Between the bumper and the camera pod of a robotic mower a gap in the front remains, and this trim fills it. The datum is an upright wall of the body; heights are from the ground. Two 3.5 mm screws come forward through that wall, 78 mm to either side and 137 mm high. The given outer skin lies about 38 mm ahead of the wall in the middle and 20 mm at the ends, some 110 mm out. The bumper's upper edge is at 103 mm across the middle and climbs to 127 mm from about 100 mm out. The pod's edge above is at about 151 mm and steps up to about 166 mm beyond 66 mm. At the ends lie the body and, above it, the headlights; the joint with them runs from 106 mm out at the wall to 111 mm at the skin. Seams are 0.8 mm. The bumper takes the knocks; this part meets sun, rain and twigs. 40,000 a year.

With no real load to carry, this is a thin shell that must keep its colour: ASA, 3 mm thick. Its edges follow bumper, pod, body and headlights with the seam taken off.

Screws must not show on the front, so two bosses run back from the shell to the wall. They end 0.1 mm short of it, and the screws draw the part up against the wall. Each is 7.6 mm at its tip and cored 2.8 mm, about 27 mm deep, which ends 1 mm inside the skin. Plain bosses would leave sink marks on the front: at the root a boss's wall is 2.9 mm, where about 60% of the skin's 3 mm is the rule, and over a core that ended just behind the skin some 4 mm of plastic would lie. So the cores go 2 mm deeper than that, which leaves about 2 mm over their ends, and a ring 1 mm deep and 2 mm wide is cut into the skin's back round each boss; the plastic at the root is then about 3 mm thick, like the skin.

A shallow recess lies in the middle of the face, about 68 x 29 mm at its floor. The wall follows it at 3 mm behind the floor and 2.5 to 3.4 mm round the sides, so the front doesn't sink where the shape changes.

Bosses and recess all point forward, so the part is drawn that way and needs no slides. The gate sits on the upper edge, next to the pod.

CAD program (build123d, mm):

```python
"""Nose insert, drawn in the mower's frame: X forward from the drive axle, Y to the left, Z up from the ground. The front of the body's wall is at X = 480."""

import math
from functools import cache
from build123d import *

COVER = 3  # covers
SEAM = 0.8
PILOT = {2.2: 1.7, 2.9: 2.3, 3.5: 2.8, 4.2: 3.3}  # cored holes for thread-forming screws
BOSS = {2.2: 5, 2.9: 6.4, 3.5: 7.6, 4.2: 9}
SOFT = 99  # rounded as far as half-way to the next point
SKIN = [
    (SOFT, [(392, 0, 227), (420, 0, 216, SOFT), (445, 0, 203, SOFT), (465, 0, 192, SOFT), (482, 0, 181, SOFT), (498, 0, 169, 20), (516, 0, 147, 3), (521, 0, 104, 2), (526, 0, 95, 2), (527, 0, 30)]),
    (SOFT, [(385, 0, 229), (417, 24, 217, SOFT), (442, 36, 203, SOFT), (462, 45, 192, SOFT), (479, 51, 181, SOFT), (494, 55, 169, 20), (512, 57, 147, 3), (518, 59, 104, 2), (523, 60, 95, 2), (524, 60, 30)]),
    (SOFT, [(374, 0, 232), (408, 38, 220, SOFT), (435, 60, 205, SOFT), (456, 78, 193, SOFT), (473, 90, 181, SOFT), (486, 96, 169, 20), (503, 99, 147, 3), (507, 100, 127, 2), (513, 101, 115, 2), (515, 102, 30)]),
    (SOFT, [(362, 0, 235), (392, 52, 224, SOFT), (416, 86, 209, SOFT), (436, 114, 197, SOFT), (453, 136, 186, SOFT), (467, 146, 174, 20), (483, 152, 149, 3), (487, 154, 127, 2), (493, 157, 115, 2), (495, 158, 30)]),
    (SOFT, [(348, 0, 239), (368, 58, 230, SOFT), (388, 96, 217, SOFT), (404, 134, 205, SOFT), (421, 168, 193, SOFT), (437, 193, 181, 20), (453, 207, 152, 3), (458, 211, 128, 2), (465, 216, 116, 2), (467, 218, 30)]),
    (SOFT, [(330, 0, 243), (338, 60, 238, SOFT), (346, 96, 227, 30), (352, 118, 219, 30), (372, 176, 205, SOFT), (388, 225, 189, 20), (400, 250, 156, 3), (403, 257, 129, 2), (406, 265, 116, 2), (407, 267, 30)]),
    (SOFT, [(300, 0, 249), (300, 60, 246, SOFT), (300, 104, 238, 7), (304, 126, 223, 10), (312, 184, 211, SOFT), (318, 234, 193, 18), (322, 255, 161, 3), (323, 263, 114, 9), (323, 267, 100, 9), (323, 269, 30)]),
    (9, [(262, 0, 255), (260, 60, 253, SOFT), (258, 111, 246, 6), (256, 138, 223, 8), (256, 188, 213, SOFT), (260, 226, 193, 14), (256, 245, 166, 4), (248, 253, 112, 6), (248, 262, 99, 3), (248, 265, 30)]),
    (6, [(232, 0, 258), (230, 60, 256, SOFT), (226, 115, 251, 5), (226, 148, 222, 8), (226, 176, 212, SOFT), (230, 201, 195, 10), (228, 219, 177, 8), (230, 238, 116, 12), (228, 261, 100, 3), (228, 264, 30)]),
    (5, [(205, 0, 260), (203, 60, 259, SOFT), (200, 117, 254, 5), (200, 146, 228, 20), (200, 168, 210, SOFT), (202, 185, 196, 10), (203, 196, 186, 4), (212, 214, 118, 26), (204, 259, 101, 3), (203, 263, 30)]),
    (8, [(180, 0, 262), (178, 60, 261, SOFT), (174, 119, 256, 5), (174, 138, 240, 20), (172, 160, 222, SOFT), (168, 179, 206, 20), (164, 193, 197, 4), (173, 212, 120, 26), (180, 254, 101, 3), (177, 259, 30)]),
    (7, [(155, 0, 263), (154, 60, 262, SOFT), (152, 120, 257, 5), (150, 132, 250, 5), (148, 143, 243, 6), (146, 171, 214, 40), (143, 189, 192, 20), (146, 195, 125, 20), (148, 200, 100, 9), (147, 203, 30)]),
    (8, [(130, 0, 263), (130, 60, 262, SOFT), (130, 121, 258, 5), (128, 133, 253, 5), (127, 151, 252, 6), (125, 183, 220, 40), (124, 202, 196, 20), (126, 205, 125, 20), (126, 206, 100, 9), (126, 208, 30)]),
    (SOFT, [(95, 0, 263), (95, 60, 262, SOFT), (95, 121, 258, 5), (95, 132, 256, 5), (92, 181, 266, 7), (90, 222, 245, 15), (93, 236, 224, 20), (95, 239, 125, 20), (95, 240, 100, 9), (95, 242, 30)]),
    (14, [(55, 0, 263), (55, 60, 262, SOFT), (55, 121, 258, 5), (55, 131, 258, 5), (58, 210, 281, 7), (53, 258, 272, 5), (60, 266, 247, 20), (62, 269, 125, 20), (62, 270, 100, 9), (62, 272, 30)]),
    (SOFT, [(0, 0, 261), (0, 60, 260, SOFT), (-2, 119, 257, 5), (-2, 127, 257, 5), (-5, 210, 286, 7), (-4, 262, 278, 5), (-2, 269, 252, 20), (-2, 272, 125, 20), (-2, 273, 100, 9), (-2, 275, 30)]),
    (11, [(-50, 0, 257), (-52, 60, 256, SOFT), (-56, 116, 253, 5), (-56, 124, 254, 5), (-70, 208, 282, 7), (-63, 259, 274, 5), (-69, 265, 250, 20), (-71, 269, 125, 20), (-71, 270, 100, 9), (-71, 272, 30)]),
    (SOFT, [(-85, 0, 253), (-95, 58, 251, SOFT), (-105, 110, 248, 5), (-108, 120, 249, 5), (-120, 166, 262, 7), (-125, 194, 256, 7), (-130, 208, 232, 20), (-134, 215, 135, 10), (-135, 217, 110, 9), (-136, 219, 30)]),
    (25, [(-110, 0, 250), (-132, 52, 247, SOFT), (-156, 100, 242, 5), (-162, 110, 242, 5), (-172, 120, 242, 7), (-187, 130, 238, 7), (-198, 136, 213, 20), (-211, 142, 135, 10), (-215, 144, 120, 9), (-216, 145, 30)]),
    (SOFT, [(-122, 0, 248), (-145, 26, 245, SOFT), (-165, 48, 242, SOFT), (-178, 54, 240, SOFT), (-188, 57, 238, SOFT), (-203, 60, 235, 7), (-214, 62, 211, 20), (-227, 64, 135, 10), (-231, 65, 120, 9), (-232, 65, 30)]),
    (SOFT, [(-128, 0, 247), (-148, 0, 245, SOFT), (-167, 0, 242, SOFT), (-180, 0, 240, SOFT), (-190, 0, 238, SOFT), (-205, 0, 235, 7), (-216, 0, 211, 20), (-228, 0, 135, 10), (-232, 0, 120, 9), (-233, 0, 30)]),
]
POD_SEAM = [(560, 126), (356, 76, 14), (353, 0, 300)]
BUMPER_TOP, BUMPER_DIP = 127, 103
DIP = [(59, BUMPER_DIP, 8), (104, BUMPER_TOP + 2), (104, 220), (-104, 220), (-104, BUMPER_TOP + 2), (-59, BUMPER_DIP, 8)]  # from the front
SHELF = Pos(492, 0, 153) * Rot(0, 5.4, 0)
LAMP_H = 10.5
LAMP_GAP = 2.5
LAMP_TOP = LAMP_H + LAMP_GAP
CHIN = [(42, 0.5, 8), (66, LAMP_TOP, 6), (140, LAMP_TOP), (140, -90), (-140, -90), (-140, LAMP_TOP), (-66, LAMP_TOP, 6), (-42, 0.5, 8)]  # from the front
RECESS_W, RECESS_Z, RECESS_X = 90, (109, 144), 508  # in the grey nose insert
NOSE_WALL, INSERT_SCREW = 480, (78, 137)


def tan(degrees):
    return math.tan(math.radians(degrees))


def whole(half):
    """A symmetric outline from its left half."""
    return [*half, *((p[0], -p[1], *p[2:]) for p in half[::-1] if p[1])]


def oblong(x0, x1, y0, y1, r=0):
    return [(x1, y0, r), (x1, y1, r), (x0, y1, r), (x0, y0, r)]


def outline(points, grow=0.0):
    """A closed wire through (x, y, corner radius), anticlockwise, moved outward by grow."""
    corners = []
    for a, p, b in zip([points[-1], *points], points, [*points[1:], points[0]]):
        u, v = (Vector(*p[:2]) - Vector(*a[:2])).normalized(), (Vector(*b[:2]) - Vector(*p[:2])).normalized()
        turn = math.atan2(u.cross(v).Z, u.dot(v))
        tip = Vector(*p[:2]) + Vector(u.Y + v.Y, -u.X - v.X) * (grow / (1 + u.dot(v)))
        if len(p) > 2 and p[2]:
            r = max(p[2] + grow * math.copysign(1, turn), 0.3)
            cut = r * abs(math.tan(turn / 2))
            corners.append((tip - u * cut, tip + (v - u).normalized() * (r / math.cos(turn / 2) - r), tip + v * cut))
        else:
            corners.append((tip,))
    edges = []
    for here, then in zip(corners, [*corners[1:], corners[0]]):
        edges += [Edge.make_three_point_arc(*here)] if len(here) > 1 else []
        edges.append(Edge.make_line(here[-1], then[0]))
    return Wire(edges)


def prism(points, z0, z1, draft=0.0, grow=0.0, on=Plane.XY):
    """The outline, grown, extruded from z0 to z1; it narrows toward z1 by draft."""
    start = Pos(0, 0, z0) * outline(points, grow)
    if draft:
        return on.location * Solid.make_loft([start, Pos(0, 0, z1) * outline(points, grow - abs(z1 - z0) * tan(draft))], ruled=True)
    return on.location * Solid.extrude(Face(start), (0, 0, z1 - z0))


def turned(profile):
    """The profile (radius, z, and a corner radius where it has one), turned about Z."""
    wire = Plane.XZ.location * outline(profile) if any(p[2:] for p in profile) else Wire.make_polygon([(r, 0, z) for r, z in profile])
    return Solid.revolve(Face(wire), 360, Axis.Z)


def peg(x, y, z0, z1, d, draft=0.6):
    """A round boss or cored hole, d across at z0, narrowing toward z1."""
    long, axis = abs(z1 - z0), Plane((x, y, z0), (1, 0, 0), (0, 0, z1 - z0))
    return Solid.make_cone(d / 2, d / 2 - long * tan(draft), long, axis) if draft else Solid.make_cylinder(d / 2, long, axis)


def bore(x, y, mouth, floor, d, draft=0.0, lead=0.4):
    """A hole with a lead-in at its mouth."""
    return Pos(x, y) * turned([(0, mouth), (d / 2 + lead, mouth), (d / 2, mouth + math.copysign(lead, floor - mouth)), (d / 2 - abs(floor - mouth) * tan(draft), floor), (0, floor)])


def boss(x, y, tip, root, screw):
    """A screw boss that widens from its tip to its root."""
    return peg(x, y, tip, root, BOSS[screw], -0.6)


def pilot(x, y, mouth, floor, screw):
    return bore(x, y, mouth, floor, PILOT[screw], 0.55)


def eased(points, roundings):
    """Control points of a polygon whose corners are rounded, each over the length given."""
    out = [points[0]]
    for a, p, b, r in zip(points, points[1:], points[2:], roundings):
        before, after = ((q - p) * min(r / (q - p).length, 0.5) for q in (a, b))
        out += [p + before * (1 - t) ** 2 + after * t * t for t in (1 / 6, 1 / 2, 5 / 6)]
    return [*out, points[-1]]


def spline(poles):
    return Edge.make_bspline(poles, [0, 0, 0, *range(len(poles) - 2), *[len(poles) - 3] * 3], 3)


def smoothed(points, steps):
    """Points along the cubic spline that has these control points, so many to a span."""
    spans = list(zip(points, points[1:], points[2:], points[3:]))
    at = lambda a, b, c, d, t: (a * (1 - t) ** 3 + b * (3 * t**3 - 6 * t * t + 4) + c * (1 + 3 * t * (1 + t - t * t)) + d * t**3) / 6
    return [*(at(*span, k / steps) for span in spans for k in range(steps)), at(*spans[-1], 1)]


def flipped(row):
    return [Vector(p.X, -p.Y, p.Z) for p in row]


def sculpted(meridians, inward=0.0):
    """A symmetric solid lofted through meridians, on a flat hem; inward gives the room inside a wall of that thickness."""
    rows = []
    for _, nodes in meridians:
        row = eased([Vector(*p[:3]) for p in nodes], [p[3] for p in nodes[1:-1]])
        step = (row[1] - row[0]) / 2  # one more point, level across the middle line
        rows.append([row[0], row[0] + Vector(step.X, step.Y, step.Z * step.X**2 / (step.X**2 + step.Y**2)), *row[1:]])
    rings = [eased(points, [r for r, _ in meridians])[1:-1] for points in zip(flipped(rows[1]), *rows, flipped(rows[-2]))]
    net = list(zip(*(smoothed(points, 1) for points in rings)))
    sections = []
    for before, row, after in zip([flipped(net[1]), *net], net, [*net[1:], flipped(net[-2])]):
        poles = []
        for k, p in enumerate(row):
            down = (p - row[max(k - 1, 0)] if k else row[1] - p).normalized() + (row[k + 1] - p if k + 1 < len(row) else p - row[k - 1]).normalized()
            j = max(k, 1)
            normal = down.cross((row[j] - before[j]).normalized() + (after[j] - row[j]).normalized()).normalized()
            q = p - (normal if k > 1 else Vector(0, 0, 1)) * inward
            poles.append((q.X, q.Y if k else 0, q.Z if k + 1 < len(row) else p.Z - inward))
        sections.append(Wire([spline(poles)]))
    left = Shell.make_loft(sections).face()
    sides = [left, left.mirror(Plane.XZ)]
    return Solid(Shell([*sides, Face(Wire([side.edges().sort_by(Axis.Z)[0] for side in sides]))])).fix()


@cache
def skin(inward=0.0):
    return sculpted(SKIN, inward)


def nose_recess(wall):
    z0, z1 = RECESS_Z
    return Plane.YZ.location * Solid.make_loft(
        [Pos(0, 0, RECESS_X - wall) * outline(oblong(-RECESS_W / 2 + 11, RECESS_W / 2 - 11, z0 + 3, z1 - 3, 2), 0.6 * wall),
         Pos(0, 0, RECESS_X + 16) * outline(oblong(-RECESS_W / 2 - 6, RECESS_W / 2 + 6, z0 - 1, z1 + 2, 3), 1.2 * wall)], ruled=True)


def nose_insert_outside():
    with BuildPart() as outside:
        add(skin())
        add(SHELF * prism(CHIN[::-1], -14, 60, grow=-SEAM / 2, on=Plane.YZ), mode=Mode.INTERSECT)
        add(prism([*DIP[:1], (101, BUMPER_TOP, 8), (150, BUMPER_TOP), (150, 220), (-150, 220), (-150, BUMPER_TOP), (-101, BUMPER_TOP, 8), DIP[-1]], 440, 570, grow=-SEAM, on=Plane.YZ), mode=Mode.INTERSECT)
        add(nose_recess(0), mode=Mode.SUBTRACT)
    return outside.part


def nose_insert_room():
    y, z = INSERT_SCREW
    with BuildPart() as beside:
        add(prism(oblong(460, 550, -170, 170), 60, 230))
        add(prism(whole(POD_SEAM), 50, 240, grow=-SEAM / 2), mode=Mode.SUBTRACT)
    with BuildPart() as room:
        add(skin(COVER))
        add(nose_recess(COVER), mode=Mode.SUBTRACT)
        for s in (1, -1):  # a ring round each boss's root, 1 deep in the skin's back, against sink marks
            add(Plane.YZ.location * peg(s * y, z, 500, 515, BOSS[3.5] + 4.6) & Pos(1, 0, 0) * skin(COVER))
        add([Plane.YZ.location * boss(s * y, z, NOSE_WALL + 0.1, 530, 3.5) for s in (1, -1)], mode=Mode.SUBTRACT)
        add([Plane.YZ.location * pilot(s * y, z, NOSE_WALL + 0.1, 507, 3.5) for s in (1, -1)])  # they end inside the skin
        add(beside.part)
    return room.part


outside = nose_insert_outside()
room = nose_insert_room()

with BuildPart() as shell:
    add(outside)
    add(room, mode=Mode.SUBTRACT)

result = shell.part
```
